Two equal frames, one above and one below, clamp the open steering gearbox of a toy tracked chassis. Design that frame. The datum is its centre, x along its length.

- Upright snap pins for 4.9 mm holes with recesses 6.2 x 0.8 mm arrive at (±24, ±24), (±40, ±24), (±40, ±8) and (±8, ±24).
- Level pins of the same kind enter both ends at y = 0 and -16.
- Gears turn through the middle. Their outer faces reach x = ±35.9 and y = ±19.9.
- Side beams stand at x = ±44.1, the motors at y = -28.
- The frame has one 8 mm layer of the block grid.
- Gear forces reach about 70 N at one corner if a track jams.
- Builders press it on by hand, indoors. Spare holes on the 8 mm grid are welcome.
- 40,000 a year.

The gears fix the opening and the neighbours fix the outside, which leaves a ring one grid cell wide. I make it 87.8 x 55.8 x 7.8 mm with an opening of 72.2 x 40.2 mm. That keeps 0.2 mm beside every gear face.

Injection-moulded ABS suits 40,000 a year and a part pressed together by hand. All 32 cells of the ring carry a hole, upright and level in turn, so the needed pins fit and other kits can use the rest.

A solid ring 7.8 mm thick would sink as it cools. Pockets 2.9 mm deep from both faces core the cells with level holes. They leave a 2 mm web and a 1.2 mm outer wall round 7 mm tubes.

Four slides draw the level holes from outside. The recess at each hole's inner end is open below, so the mould's core forms it and no slide has to work inside the ring.

CAD program (CadQuery, mm):

```python
"""Gearbox frame."""

import math
import cadquery as cq

U = 8
GAP = 0.1  # each block stands this far inside its cell
THICK = U - 2 * GAP  # along a hole
HOLE = 4.9
RECESS, RECESS_DEEP = 6.2, 0.8
TUBE = 7  # the wall round a hole
POCKET_DEEP = 2.9
DRAFT = 0.55
SLOPE = math.tan(math.radians(DRAFT))
MOUTH = 0.3


def row(count):
    """The middles of count cells of the grid, about zero."""
    return [(k - (count - 1) / 2) * U for k in range(count)]


def pin_hole(slope=1.5 * SLOPE, mouths=(MOUTH, MOUTH)):
    """Standard pin hole, 4.9 with a recess of 6.2 and a lead-in at each end, along Z about the origin. It widens by the slope from its middle."""
    seat, past = THICK / 2 - RECESS_DEEP, THICK / 2 + GAP

    def half(mouth):
        r = HOLE / 2 + (seat - mouth) * slope
        return [(r, seat - mouth)] * (mouth > 0) + [(r + mouth, seat), (RECESS / 2 - 2 * slope, seat), (RECESS / 2, past), (0, past)]

    points = [(r, -z) for r, z in half(mouths[0])[::-1]] + ([(HOLE / 2, 0)] if slope else []) + half(mouths[1])
    return cq.Workplane("XZ").polyline(points).close().revolve(360, (0, 0, 0), (0, 1, 0))


def level_hole(inner_mouth=MOUTH):
    """A pin hole along X, straight, as a slide forms it."""
    return pin_hole(0, (inner_mouth, MOUTH)).rotate((0, 0, 0), (0, 1, 0), 90)


def frame_holes(long, wide):
    """The upright holes of a frame, and the level ones as (x, y, the angle that leads out)."""
    x, y = row(long)[-1], row(wide)[-1]
    upright = {(u, s * y) for u in row(long)[::2] for s in (1, -1)}
    upright |= {(s * x, v) for v in row(wide)[::2] for s in (1, -1)}
    level = [(u, s * y, 90 * s) for u in row(long)[1::2] for s in (1, -1)]
    return sorted(upright), level + [(s * x, v, 90 - 90 * s) for v in row(wide)[1::2] for s in (1, -1)]


def frame_cell():
    """What one level hole takes from a frame, with the outside toward +X. Its inner recess is open below, for the mould's core."""
    r = RECESS / 2 + 0.02
    above = (
        cq.Workplane("YZ")
        .moveTo(r, 0)
        .lineTo(U, 0)
        .lineTo(U, U)
        .lineTo(-U, U)
        .lineTo(-U, 0)
        .lineTo(-r, 0)
        .threePointArc((0, r), (r, 0))
        .close()
        .extrude(-U)
    )
    recess = (
        cq.Workplane("XY", origin=(RECESS_DEEP / 2 - GAP - THICK / 2, 0, -THICK / 2))
        .rect(RECESS_DEEP + 2 * (GAP + THICK * SLOPE), RECESS + THICK * SLOPE + 0.02)
        .extrude(THICK, taper=DRAFT)
        .cut(above)
    )
    upper = cq.Workplane("XY", origin=(0, 0, THICK / 2 - POCKET_DEEP)).box(
        THICK - 2.4, U + 0.6, POCKET_DEEP, centered=(True, True, False)
    )
    lower = cq.Workplane("XY", origin=(0.35, 0, -THICK / 2)).box(
        THICK - 3.1, U + 0.6, POCKET_DEEP, centered=(True, True, False)
    )
    tube = cq.Workplane("YZ").circle(TUBE / 2).extrude(U / 2, both=True)
    pockets = upper.union(lower).cut(tube)
    return level_hole(inner_mouth=0).union(recess).union(pockets)


long = 11
wide = 7

upright, level = frame_holes(long, wide)
x, y = row(long)[-1], row(wide)[-1]

outline = cq.Sketch().rect(long * U - 2 * GAP, wide * U - 2 * GAP).vertices().fillet(THICK / 2)
opening = (
    cq.Workplane("XY")
    .rect(2 * x - THICK + 0.07, 2 * y - THICK + 0.07)
    .extrude(THICK / 2, taper=DRAFT)
    .mirror("XY")
    .translate((0, 0, THICK / 2))
)
frame = (
    cq.Workplane("XY")
    .placeSketch(outline)
    .extrude(THICK / 2, taper=DRAFT)
    .cut(opening)
    .mirror("XY", union=True)
)

hole = pin_hole()
for u, v in upright:
    frame = frame.cut(hole.translate((u, v, 0)))

cell = frame_cell()
for u, v, way in level:
    frame = frame.cut(cell.rotate((0, 0, 0), (0, 0, 1), way).translate((u, v, 0)))

result = frame
```
